A moving link comes up through the cover of a lab shaker, and spilt water must not follow it down. Close the gap.

The cover is painted steel, 1.5 mm thick, with a 36 mm round hole. Measured from its top face at the hole's centre, the link has a smooth round shank 8.9 mm across from 20.5 to 34.5 mm up, at mid stroke. The shank moves 10 mm up and 10 mm down, swings about 6 mm to one side, and leans by up to 7°, as often as 70 times a minute.

The part goes on after the cover, from above, over the link's eye, which is 16 mm wide and 8 mm thick. It must come off again for service without tools, and resist water, detergent and 70% ethanol between 5 and 40 °C. 3,000 a year.

The link moves in three ways at once, so a sliding seal would leak or wear. A bellows simply folds. EPDM stands up to water and ethanol, and stretches enough to pass the eye.

Three folds step inwards from the hole to the shank, with walls of 1 mm, so they can fold as the shank drops by 10 mm.

The foot has a groove that snaps into the cover's hole. It is 36.5 mm across for a 36 mm hole and 1 mm high for 1.5 mm sheet, so the rubber is squeezed on the edge and both faces. Lips 3 mm wide cover the rim.

The neck grips the shank from 21.2 to 25.7 mm up. Its bore is 8.4 mm, stretched 6% when in place. Over the eye it stretches by about 60% for a moment. No clip is needed at either end. The moulding strips off its core in the same way.

The part in CadQuery (millimetres):

```python
"""Link boot."""

import cadquery as cq

COVER_T = 1.5
BOOT_HOLE, BOOT_LIP, BOOT_FLANGE, BOOT_WALL, BOOT_GRIP = 36, 3, 2, 1, 0.25  # the bellows round the link
BOOT_FOLDS, BOOT_NECK = [(17, 1), (22, 6), (12, 9.5), (19, 13.5), (8.5, 16.5), (15, 20), (5.2, 22.5)], (21.2, 25.7)  # the folds' radius and height, and the neck's lower and upper height
EYE_SHANK = 8.9


def ring(section):
    """A section of radius and height, turned round the Z axis."""
    return cq.Workplane("XZ").placeSketch(section).revolve(360, (0, 0), (0, 1))


def boot():
    """A grooved foot that snaps into the cover, three folds, and a neck that is stretched over the rod end's shank."""
    hole, neck, (low, high) = BOOT_HOLE / 2, EYE_SHANK / 2 - BOOT_GRIP, BOOT_NECK
    path = cq.Wire.makePolygon([cq.Vector(r, 0, z) for r, z in BOOT_FOLDS]).fillet(1.2)
    folds = (
        cq.Workplane("XZ")
        .add(path)
        .toPending()
        .offset2D(BOOT_WALL / 2)
        .revolve(360, (0, 0), (0, 1))
    )
    collar = (
        cq.Sketch()
        .push([(neck + BOOT_WALL, (low + high) / 2)])
        .rect(2 * BOOT_WALL, high - low)
        .reset()
        .vertices()
        .fillet(0.5)
        .reset()
    )
    foot = (
        cq.Sketch()
        .push([(hole + (BOOT_LIP - BOOT_FLANGE) / 2, -COVER_T / 2)])
        .rect(BOOT_FLANGE + BOOT_LIP, COVER_T + 2 * BOOT_FLANGE)
        .reset()
        .vertices()
        .fillet(0.5)
        .reset()
        .push([(hole + BOOT_GRIP + BOOT_LIP / 2, -COVER_T / 2)])
        .rect(BOOT_LIP, COVER_T - 2 * BOOT_GRIP, mode="s")
        .reset()
    )
    return folds.union(ring(collar)).union(ring(foot))


result = boot()
```
